Design the cooled body of a film-thickness sensor that hangs in a vacuum chamber at 5 × 10⁻⁶ mbar, facing two evaporation sources; it carries a quartz crystal's spring contact and screw cap, draws off their heat and returns the signal to earth through its water tube. The datum is the crystal's axis and the plane on which the contact stands: the contact's insulator is 11.9 mm across and 3 mm high in front of that plane, with a 2.9 mm stem 9.5 mm long behind it, and the 27 mm cap has an M20 × 1 thread and seats its end face on the same plane, with its first internal step 7 mm in front. The 304L water tube, 4.76 mm outside, makes a U-bend of 6 mm centreline radius in a plane 6 mm off the axis, its outermost surface 1.12 mm behind the datum; a 40 mm circle is free round the axis, and 12 a year are needed.

Heat reaches this body through the cap and must leave through the tube. Stainless conducts poorly, about 15 W/m K, so the tube is sunk deep into the metal instead of being fixed to the back.

The body is turned from 304L, the tube's own steel, to 27 mm across and 9.5 mm thick. A ball mill sinks a bed 4.9 mm wide and 8.45 mm deep, whose floor follows the U-bend. It leaves 0.07 mm between floor and tube for braze, which carries both heat and signal, and 1.05 mm of metal to the contact's seat.

A 3 mm hole on the axis passes the contact's stem, with 2 mm of wall between it and the bed. In front, a 12 mm pocket centres the insulator.

The pocket is inside an M20 × 1 nose 6.5 mm long, which ends 0.5 mm short of the cap's step. A relief 1.6 mm wide and 18.4 mm across at the nose's root clears the thread, so the cap closes on the shoulder.

The part in CadQuery (millimetres):

```python
"""Crystal head: z = 0 is its back face and z points to the crystal; the plane on which the contact stands is z = 9.5."""

import cadquery as cq

TUBE_Y = 6
HEAD_D, HEAD_L, HEAD_OFF, NOSE_D, NOSE_L, NOSE_RELIEF, TUBE_SEAT = 27, 9.5, 6, 20, 6.5, 1.6, 4.9


def turned(*profile):
    """Revolves a closed profile of (diameter, z) about z."""
    return (
        cq.Workplane("XZ")
        .polyline([(d / 2, z) for d, z in profile])
        .close()
        .revolve(360, (0, 0, 0), (0, 1, 0))
    )


def make_crystal_head():
    piece = turned((3, 0), (HEAD_D - 2, 0), (HEAD_D, 1), (HEAD_D, HEAD_L), (NOSE_D - 1.6, HEAD_L), (NOSE_D - 1.6, HEAD_L + NOSE_RELIEF), (NOSE_D, HEAD_L + NOSE_RELIEF), (NOSE_D, HEAD_L + NOSE_L - 0.7), (NOSE_D - 1.4, HEAD_L + NOSE_L), (12, HEAD_L + NOSE_L), (12, HEAD_L), (3, HEAD_L))  # M20 x 1
    # the bed in which the water tube's bend is brazed
    bed = (
        cq.Workplane("XY")
        .moveTo(HEAD_OFF - TUBE_SEAT / 2, 0)
        .lineTo(HEAD_OFF - TUBE_SEAT / 2, TUBE_Y)
        .threePointArc((HEAD_OFF, TUBE_Y + TUBE_SEAT / 2), (HEAD_OFF + TUBE_SEAT / 2, TUBE_Y))
        .lineTo(HEAD_OFF + TUBE_SEAT / 2, 0)
        .close()
        .revolve(180, (0, 0, 0), (1, 0, 0))
    )
    return piece.cut(bed)


result = make_crystal_head()
```
